- Floor of the doorway, and of the pockets that the sliding door leaves enter on either side.
- Datum: the machine's outer face and the middle of the doorway. The space to cover is 1,700 mm wide and 110 mm deep; cabinet floors 2 mm thick lie behind it on the same frame, and the tops should be level.
- Underneath are tubes with 3 mm walls: one along the outer 50 mm, and 50 mm wide ones running inward, centred at ±425 and ±825 mm. Another, with 2 mm walls, crosses the 800 mm doorway from 58 to 108 mm in.
- The door frame's M5 screws enter at ±455 mm, 29.5 mm in. Those of the leaves' floor guides enter at ±415 and ±435 mm, 90 mm in.
- A person steps on it with 1,500 N. A 300 N push on a shut leaf can reach the guides.
- Wiped daily with 70 % isopropanol.
- 400 are needed a year.

People step on this plate, and door frame and floor guides are screwed to it. The tubes below do the carrying: in the doorway only 8 mm lies open between them, so a heel cannot bend the plate noticeably. It can therefore be 2 mm thick, which brings it level with the cabinet floors.

It is one flat piece, 1,700 × 110 mm, laser cut from 304 stainless. Running the full width, it closes the pocket floors as well and leaves no joint at the edge of the doorway to collect dirt. Bare 304 takes the isopropanol, and there is no coating for shoes to wear off.

All six M5 holes lie over tubes. They are tapped after the plate is welded down, through 2 mm of plate and 3 mm of tube wall. That makes 5 mm of thread, one screw diameter, where the plate alone would give two and a half turns.

The part in OpenSCAD (millimetres):

```openscad
// Sill. The origin is the middle of its underside, 55 mm in from the machine's outer face; +y points inward.

$fn = 96;

WIDTH = 1700;
DEPTH = 1200;
DOORWAY_W = 800;
TUBE = 50;
PLATE = 2;
INNER_X = DOORWAY_W / 2;
FACE_Y = -DEPTH / 2;
BEARER_X = INNER_X + TUBE / 2;
CABINET_L = 980;
END_Y = -CABINET_L / 2;
JAMB_W = 25;
JAMB_DEEP = 40;
CLEAT_W = 21;
CLEAT_HOLE = 30;
LEAF_Y = -540;
GUIDE_PITCH = 20;
GUIDE_SCREW_Y = 30;
CORNER_R = 2;
BOTH = [1, -1];

SILL_Y = (FACE_Y + END_Y) / 2;
SILL_SCREWS = [for (s = BOTH)
    [s * (INNER_X + JAMB_W + CLEAT_HOLE), FACE_Y + JAMB_DEEP - CLEAT_W / 2 - SILL_Y]];
GUIDE_SCREWS = [for (g = BOTH, s = BOTH)
    [g * BEARER_X + s * GUIDE_PITCH / 2, LEAF_Y + GUIDE_SCREW_Y - SILL_Y]];


module holes(spots, d) {
    for (p = spots)
        translate(p) circle(d = d);
}


module sill() {
    linear_extrude(PLATE)
        difference() {
            offset(r = CORNER_R)
                square([WIDTH - 2 * CORNER_R, END_Y - FACE_Y - 2 * CORNER_R], center = true);
            holes(concat(SILL_SCREWS, GUIDE_SCREWS), 5);  // M5, tapped in one with the tubes
        }
}

sill();
```
